When a user opens the cover of this indoor 240 V busway plug to change fuses, three line terminals are still live, and this barrier must keep fingers, tools and dropped screws off them. It rests on the level tops of moulded insulating walls, which enclose three cells about 33 mm wide over an area of 62 x 111 mm; the terminal screws' heads lie 18 mm below. Taller guides for the switch bound the area on its right, and 13.5 mm left of their face, 18 mm above and below the middle, are two 10 mm bosses with pilot holes for 3.5 mm tapping screws; 3,000 plugs are made a year. Facing the middle of each cell, the guides have a slot 14.4 mm wide, open at the top. A switch head slides 3.5 mm behind their face, and at OFF, the only position in which the cover opens, its rim stands 5 mm above the walls' tops.

The walls already enclose the terminals on their sides, so only a lid is missing, and a flat sheet does that, except at the guides' slots, where it has tabs. I cut it from 1.5 mm vulcanised fibre. It insulates, and it is tough enough that a slipped screwdriver doesn't crack it. The outline needs only a simple die, and the three tabs one bend over a former, which suits 3,000 a year. Fibre swells in damp air, but the plug stays indoors.

The sheet is 62 x 111.6 mm and covers all three cells out to the outer walls. On the right it stops about 0.5 mm short of the switch guides: no finger gets through, and the sheet has room to grow. The guides' own slots beside it, about 4 x 14 mm, would still let a thin tool through to the live copper below them. So three tabs, centred on the cells, reach 3 mm past the sheet's right edge into the slots and turn up there to 10 mm above the sheet. They overlap the raised heads' rims by 6.5 mm and leave only 1 mm beside them. The tabs are 13.4 mm wide, which leaves 0.5 mm on each side for the screws' play and the fibre's growth. Soaked in hot water, the fibre takes this bend at an inside radius of 3 mm, and it dries clamped to the former, so that it keeps its angle. The bend begins between two slits, 1 mm wide and 1.5 mm deep, in the sheet's right edge.

Two 3.9 mm holes, 13 mm from that edge and 36 mm apart, fall on the bosses and leave 0.4 mm of play round the screws. The walls carry the rest of the sheet, so it needs no ribs or folds to stiffen it. The corners are rounded to 2 mm.

The model, in FreeCAD:

```python
"""Line shield.

x runs right from the middle of the plug's cover, 41 mm right of the sheet's right edge;
y runs up from the middle of the three cells, z toward the user from the walls' tops.
"""

import FreeCAD as App
import Part
from FreeCAD import Vector

PLAY = 0.2
PITCH = 36                                  # of the duct's bars
RIB = 3.6
BASE_X = (-103, 86)
BASE_W = 3 * PITCH + RIB
HEAD_X = -24
HEAD = (26, 32, 44)
GUIDE_L = HEAD[0] + 2 * (PLAY + RIB)
SHIELD_SCREWS = [(-54, -PITCH / 2), (-54, PITCH / 2)]
SHIELD_T = 1.5
SMALL_CLEAR = 3.9
TAB_W, TAB_REACH, TAB_H = 13.4, 3, 10       # in the guides' slots; height above the sheet
TAB_BEND, SLIT_W = 3, 1                     # inside radius; slits beside each tab

length = HEAD_X - GUIDE_L / 2 - PLAY - BASE_X[0]
shield = Part.makeBox(length, BASE_W, SHIELD_T, Vector(BASE_X[0], -BASE_W / 2, 0))
corners = [e for e in shield.Edges if e.BoundBox.ZLength > SHIELD_T / 2]
shield = shield.makeFillet(2, corners)

for x, y in SHIELD_SCREWS:
    shield = shield.cut(Part.makeCylinder(SMALL_CLEAR / 2, SHIELD_T + 2, Vector(x, y, -1)))

# Upturned tabs; each bend begins between two slits in the right edge
tip = BASE_X[0] + length + TAB_REACH
outside = TAB_BEND + SHIELD_T
bend, top = tip - outside, SHIELD_T + TAB_H
bows = [Part.Arc(Vector(bend, 0, outside - r),
                 Vector(bend + r * 0.5 ** 0.5, 0, outside - r * 0.5 ** 0.5),
                 Vector(bend + r, 0, outside)).toShape() for r in (outside, TAB_BEND)]
upright = Part.makePolygon([Vector(tip, 0, outside), Vector(tip, 0, top),
                            Vector(tip - SHIELD_T, 0, top), Vector(tip - SHIELD_T, 0, outside)])
root = Part.makeLine(Vector(bend, 0, SHIELD_T), Vector(bend, 0, 0))
section = Part.Face(Part.Wire([bows[0], *upright.Edges, bows[1], root]))

for y in (PITCH, 0, -PITCH):
    tab = section.extrude(Vector(0, TAB_W, 0))
    tab.translate(Vector(0, y - TAB_W / 2, 0))
    room = Part.makeBox(outside, TAB_W + 2 * SLIT_W, SHIELD_T + 2, Vector(bend, y - TAB_W / 2 - SLIT_W, -1))
    shield = shield.cut(room).fuse(tab)

result = shield
Part.show(result)
```
